Base for the carrier's electronics, 4 kg in all. The two servo drives give off 30 W into it; there is no fan, but the underside is open to air. Coordinates in mm: x from the centreline, y from the drive axle, forward negative.

Supports, M6 from above: ±200 at y −455 and −220. Room: x ±355, y −500 to 0; on the way down, the deck's screw tabs leave only y −490 to −30 beyond x ±287.

M4 fixings, from above only:
- Controller 195 ±87, −345 ±38
- Safety relay −120, −345 ±60
- Terminals −232 ±60, −345
- Radio 240 ±46, −150
- Sounder −250 ±32, −235
- Brake unit 0, −105 ±48
- Drives at x ±85, each ±70, y −225
- Ducts ±325, −225 ±150
- Cable tie 82, −440

A circuit board stands 7.6 mm clear on M3 at ±65, −345 ±40. Motor leads drop through grommets for 40 mm holes at ±70, −100. Dry, 60 a year.

Heat and threads settle this one. Aluminium 5052-H32, 6.35 mm thick, spreads the drives' 30 W over the whole plate. The underside alone has 0.69 × 0.42 = 0.29 m². Bare and facing down, it sheds only about 3 W/m²K in still air, and runs some 35 K above it. Anodised, it radiates as well: at about 7 W/m²K that falls to 15 K.

The same thickness gives the M4 screws 1.6 diameters of thread, so all 23 go straight into the plate and nobody has to hold nuts underneath. The whole set can be wired on the bench and lowered in.

The outline is a plain laser-cut rectangle, 690 × 420 mm with 8 mm corners, from y −465 to −45. It runs 175 mm past the rear supports to carry the brake unit and the radio. The four support holes are 6.6 mm for M6. Four 4.2 mm holes take pressed-in standoffs for the circuit board, and two 40 mm holes take the grommets. As drawn it is left bare, which costs the electronics those 20 K: have it anodised before the standoffs are pressed in.

The part in build123d (millimetres):

```python
"""Control plate."""

from build123d import *

SIDES = (1, -1)  # left, right
PLATE = 6.35
CLEAR = {3: 3.4, 4: 4.5, 5: 5.5, 6: 6.6, 8: 9, 10: 11}  # clearance holes, ISO 273 medium
STANDOFF_HOLE = {3: 4.2, 6: 8.7}
FORK_Y = -220
BED_SCREW_X = 200
DUCT_X = 325
CONTROL_SCREW_Y = -455
CONTROL_W = 690
CONTROL_FROM = -465
CONTROL_TO = -45
ROW_Y = -345
DRIVE_X = 85
DRIVE_Y = -225
GROMMET_X = 70
GROMMET_Y = -100
GROMMET_HOLE = 40
BOARD_HOLES = (130, 80)
DUCT_PITCH = 50
FRONT_DUCT_Y = -225
FRONT_DUCT_SCREWS = [(s * DUCT_X, FRONT_DUCT_Y + e * 3 * DUCT_PITCH) for s in SIDES for e in SIDES]
CONTROLLER_FEET, DRIVE_FEET = [(s * 87, v) for s in SIDES for v in (38, -38)], [(70, 0), (-70, 0)]
SAFETY_FEET, RAIL_FEET, RADIO_FEET, SOUNDER_FEET = [(0, 60), (0, -60)], [(60, 0), (-60, 0)], [(46, 0), (-46, 0)], [(32, 0), (-32, 0)]
CONTROLLER_AT, SAFETY_AT, RAIL_AT, RADIO_AT, SOUNDER_AT = (195, ROW_Y), (-120, ROW_Y), (-232, ROW_Y), (240, -150), (-250, -235)
DRIVES_AT = [(s * DRIVE_X, DRIVE_Y) for s in SIDES]
RELEASE_AT, RELEASE_FEET = (0, -105), [(0, 48), (0, -48)]
CONTROL_MODULES = [(CONTROLLER_AT, CONTROLLER_FEET), (SAFETY_AT, SAFETY_FEET), (RAIL_AT, RAIL_FEET), (RADIO_AT, RADIO_FEET),
                   (SOUNDER_AT, SOUNDER_FEET), (RELEASE_AT, RELEASE_FEET), *[(at, DRIVE_FEET) for at in DRIVES_AT]]
MODULE_SCREWS = [(x + u, y + v) for (x, y), feet in CONTROL_MODULES for u, v in feet]
CONTROL_SCREWS = [(s * BED_SCREW_X, y) for y in (CONTROL_SCREW_Y, FORK_Y) for s in SIDES]
BOARD_SCREWS = [(s * BOARD_HOLES[0] / 2, e * BOARD_HOLES[1] / 2) for e in SIDES for s in SIDES]
PLATE_TIE = (82, -440)


def holes(points, diameter):
    """Round holes in the open sketch."""
    with Locations(*points):
        Circle(diameter / 2, mode=Mode.SUBTRACT)


with BuildPart() as plate:  # also the servo drives' heat sink
    with BuildSketch():
        with Locations((0, CONTROL_FROM)):
            RectangleRounded(CONTROL_W, CONTROL_TO - CONTROL_FROM, 8, align=(Align.CENTER, Align.MIN))
        holes(CONTROL_SCREWS, CLEAR[6])
        holes([(s * GROMMET_X, GROMMET_Y) for s in SIDES], GROMMET_HOLE)
        holes([*MODULE_SCREWS, *FRONT_DUCT_SCREWS, PLATE_TIE], 4)  # M4
        holes([(x, ROW_Y + y) for x, y in BOARD_SCREWS], STANDOFF_HOLE[3])
    extrude(amount=PLATE)

result = plate.part
```
